We need a clamp for the outer ring of the bearing that locates a pump rotor. The ring is 110 mm outside and about 91 mm inside, with 1 mm edge chamfers, and its face is the datum. The bearing's holder surrounds it with a 176 mm flange set 0.2 mm back.

Four M10 cap screws on a 150 mm circle, at 45° to the line between the rotors, pass through into the housing. With spring washers their heads stand 12.2 mm high. A gear, 150 mm across, turns 23.6 mm in front of the datum. Inside the ring, a lock nut and its washer turn at 3,500 rpm, 74 mm across, and oil spills out past them. The next rotor's clamp is centred 144 mm away.

The clamping force must stay above the 2.8 kN gas thrust on the bearing. Everything runs in oil mist. Quantity: 100 a year.

The 0.2 mm step makes this plate a spring: the screws pull its rim down to the flange while the ring holds its inner edge up. At 7.5 mm thick I estimate 8 kN of clamping, still to be tested. Stiffness goes with the cube of thickness, so a 5 mm plate would give 8 x (5 / 7.5)³ = 2.4 kN, less than the thrust.

Thickness is limited on the other side by the gear. 23.6 - 7.5 - 12.2 leaves 3.9 mm between screw heads and gear.

The 98 mm bore covers 5 mm of the ring's flat face, and leaves 12 mm round the lock washer for the oil. A flat 71.5 mm from the centre keeps 1 mm between the two clamps.

The shape is flat throughout, so it is laser-cut from C45 plate. Both faces are then ground, because an error in flatness would change the 0.2 mm that sets the force.

The model, in FreeCAD:

```python
"""Bearing retainer."""

import math
import FreeCAD as App
import Part
from FreeCAD import Vector

UNC_12 = 12.7  # 1/2-13 UNC
CLEAR = {4: 4.5, 5: 5.5, 6: 6.6, 8: 9, 10: 11, 12: 13.5, UNC_12: 13.5, 14: 15.5, 16: 17.5}
HOLDER_FLANGE_D = 176
HOLDER_CIRCLE = 150
HOLDER_FLAT = 71.5
RETAINER_T = 7.5
FIXED_SHOULDER_D = 98


def polar(r, angle):
    return Vector(r * math.cos(math.radians(angle)), r * math.sin(math.radians(angle)), 0)


def bolt_circle(d, n):
    """Places that straddle the centre lines."""
    return [polar(d / 2, (k + 0.5) * 360 / n) for k in range(n)]


blank = Part.makeCylinder(HOLDER_FLANGE_D / 2, RETAINER_T)
blank = blank.cut(Part.makeBox(HOLDER_FLANGE_D, HOLDER_FLANGE_D, RETAINER_T,
                               Vector(HOLDER_FLAT, -HOLDER_FLANGE_D / 2, 0)))
corners = [e for e in blank.Edges
           if abs(e.CenterOfMass.x - HOLDER_FLAT) < 1e-3 and abs(e.Length - RETAINER_T) < 1e-3]
blank = blank.makeFillet(5, corners)

holes = [Part.makeCylinder(FIXED_SHOULDER_D / 2, RETAINER_T)]
for p in bolt_circle(HOLDER_CIRCLE, 4):
    holes.append(Part.makeCylinder(CLEAR[10] / 2, RETAINER_T, p))
retainer = blank.cut(holes)

result = retainer
Part.show(result)
```
